Heavy rack units slide in on a rail at each side. This part is fixed to the unit's side and hangs it on the rail.

Measure from the unit's flat side, at the cleat's centre. Two M5 threads in the side lie 36 mm apart, in line with the rail. The rail offers an upturned edge, 3 mm thick and 10 mm high, close beside the unit; its height can be adjusted. The rack's posts stand 9 mm from the unit's side, and the cleat has to pass between them.

The load is up to 280 N downward on one cleat. It slides along the rail a few times in its life, and must not jump off sideways. Indoors. Four go on each kit, so 8,000 a year.

The shape is the same all along the rail, so I extrude it in aluminium 6063-T6, saw it to 62 mm, drill and tumble it.

The section is a T lying on the unit's side. A stem 52 mm high and 3.5 thick rests on the rail's edge, and a face 68 mm high and 3.5 thick hangs 8 mm past it. The 3 mm edge is caught in the 3.5 mm gap, and 2 mm stay free below the lip. Top and bottom are alike, so it can't be put on upside down, and the two ends are alike, so one piece fits both sides.

Altogether it is 7 mm thick, which leaves 2 mm to the post. A screw head standing out would use that up, so both holes are countersunk for M5.

The load is light: 280 N on 62 x 3 mm of edge is 1.5 MPa, and each screw takes 140 N.

The part in CadQuery (millimetres):

```python
"""Rail cleat."""

import cadquery as cq

UNC6 = 3.5  # the 6-32 thread, not used on this part
CLEAR = {3: 3.4, UNC6: 3.8, 4: 4.5, 5: 5.5}
CLEAT_L, CLEAT_H, CLEAT_T, CLEAT_PITCH, CLEAT_SINK = 62, 68, 7, 36, 11.2

CLEAT_SECTION = [(-26, 0), (26, 0), (26, 3.5), (CLEAT_H / 2, 3.5), (CLEAT_H / 2, CLEAT_T), (-CLEAT_H / 2, CLEAT_T), (-CLEAT_H / 2, 3.5), (-26, 3.5)]

cleat = (
    cq.Workplane("YZ")
    .polyline(CLEAT_SECTION)
    .close()
    .extrude(CLEAT_L / 2, both=True)
    .copyWorkplane(cq.Workplane("XY", origin=(0, 0, CLEAT_T)))
    .pushPoints([(-CLEAT_PITCH / 2, 0), (CLEAT_PITCH / 2, 0)])
    .cskHole(CLEAR[5], CLEAT_SINK, 90)
)

result = cleat
```
